- Job: carry the outer bearing and the seal of a flipper's pivot in the robot's side wall.
- Datum: pivot axis and the wall's inner face; inward is negative.
- Wall: 4 mm thick, with a 54 mm bore and four M4 screws from outside on a 65 mm circle, at 45° to the horizontal.
- Bearing 30 x 47 x 9 mm, from -13 to -4 mm. Seal 35 x 47 x 7 mm, from -2 to +5 mm.
- An angle sensor's reader sits at -7 mm and reaches inward. It starts 27.4 mm from the axis and has two M3 screws, 31.5 mm out and 16 mm apart.
- A worm housing's nearest corner is 37.7 mm from the axis.
- Radial load up to about 1.2 kN, from the flipper's tip and the worm together.
- Dust and damp outside, grease inside. 20 a year.

A bearing and a seal on one axis, in a round hole, make a turned part; it is cut from 6061 bar and tapped in a jig.

The flange lies inside the wall. It is 75 mm across, just within the worm housing's corner, and 7 mm thick, so the M4 threads are deep and the sensor's reader lands on its inner face. A 53.9 mm spigot passes through the wall and centres the housing within 0.05 mm. The screws' grip on the flange carries the load first; if the flange slips, the wall's bore takes the 1.2 kN after 0.1 mm at most.

The bearing seat is 46.98 mm, a press fit, in a body of 54 mm: 3.5 mm of wall, and 0.4 mm clear of the reader. Between bearing and seal stands a 2 mm rib with a 43 mm bore. It stops each of them at its depth. The seal's end stands 1 mm proud of the wall's outside.

CAD program (CadQuery, mm):

```python
"""Pivot housing. z runs outward along the pivot from the robot's centre plane: the wall's inner face, the brief's datum, lies at z = 91."""

import cadquery as cq

EDGE = 0.5  # lead-in chamfer
B6906 = (30, 47, 9)
PIVOT_SEAL = (35, 47, 7)
SEAT_FIT = 0.02
SEAT_6906 = B6906[1] - SEAT_FIT
WALL_Y, WALL_T = 91, 4
WALL_FACE = WALL_Y + WALL_T
PIVOT_BEARING_Z = 78
PIVOT_HOUSING_D, PIVOT_FLANGE_D, PIVOT_FLANGE_T, PIVOT_PCD = 54, 75, 7, 65
READER_X = 31.5
READER_PITCH = 16

SHAFT_SHOULDER = PIVOT_BEARING_Z + B6906[2]
READER_SCREWS = [(READER_X, -READER_PITCH / 2), (READER_X, READER_PITCH / 2)]
SEAL_FACE, PIVOT_FLANGE_Z = WALL_FACE + 1, WALL_Y - PIVOT_FLANGE_T
PIVOT_HOUSING_PROFILE = [
    (SEAT_6906 / 2 + EDGE, PIVOT_BEARING_Z),
    (PIVOT_HOUSING_D / 2 - EDGE, PIVOT_BEARING_Z),
    (PIVOT_HOUSING_D / 2, PIVOT_BEARING_Z + EDGE),
    (PIVOT_HOUSING_D / 2, PIVOT_FLANGE_Z),
    (PIVOT_FLANGE_D / 2 - EDGE, PIVOT_FLANGE_Z),
    (PIVOT_FLANGE_D / 2, PIVOT_FLANGE_Z + EDGE),
    (PIVOT_FLANGE_D / 2, WALL_Y - EDGE),
    (PIVOT_FLANGE_D / 2 - EDGE, WALL_Y),
    ((PIVOT_HOUSING_D - 0.1) / 2, WALL_Y),
    ((PIVOT_HOUSING_D - 0.1) / 2, SEAL_FACE - EDGE),
    ((PIVOT_HOUSING_D - 0.1) / 2 - EDGE, SEAL_FACE),
    (PIVOT_SEAL[1] / 2 + EDGE, SEAL_FACE),
    (PIVOT_SEAL[1] / 2, SEAL_FACE - EDGE),
    (PIVOT_SEAL[1] / 2, SEAL_FACE - PIVOT_SEAL[2]),
    (B6906[1] / 2 - 2, SEAL_FACE - PIVOT_SEAL[2]),
    (B6906[1] / 2 - 2, SHAFT_SHOULDER),
    (SEAT_6906 / 2, SHAFT_SHOULDER),
    (SEAT_6906 / 2, PIVOT_BEARING_Z + EDGE),
]

housing = (
    cq.Workplane("XZ")
    .polyline(PIVOT_HOUSING_PROFILE)
    .close()
    .revolve(360, (0, 0, 0), (0, 1, 0))
)

# M4 and M3 tapped holes through the flange; threads stand at their major diameter
housing = (
    housing.copyWorkplane(cq.Workplane("XY", origin=(0, 0, WALL_Y)))
    .polarArray(PIVOT_PCD / 2, 45, 360, 4)
    .hole(4)
    .pushPoints(READER_SCREWS)
    .hole(3)
)

result = housing
```
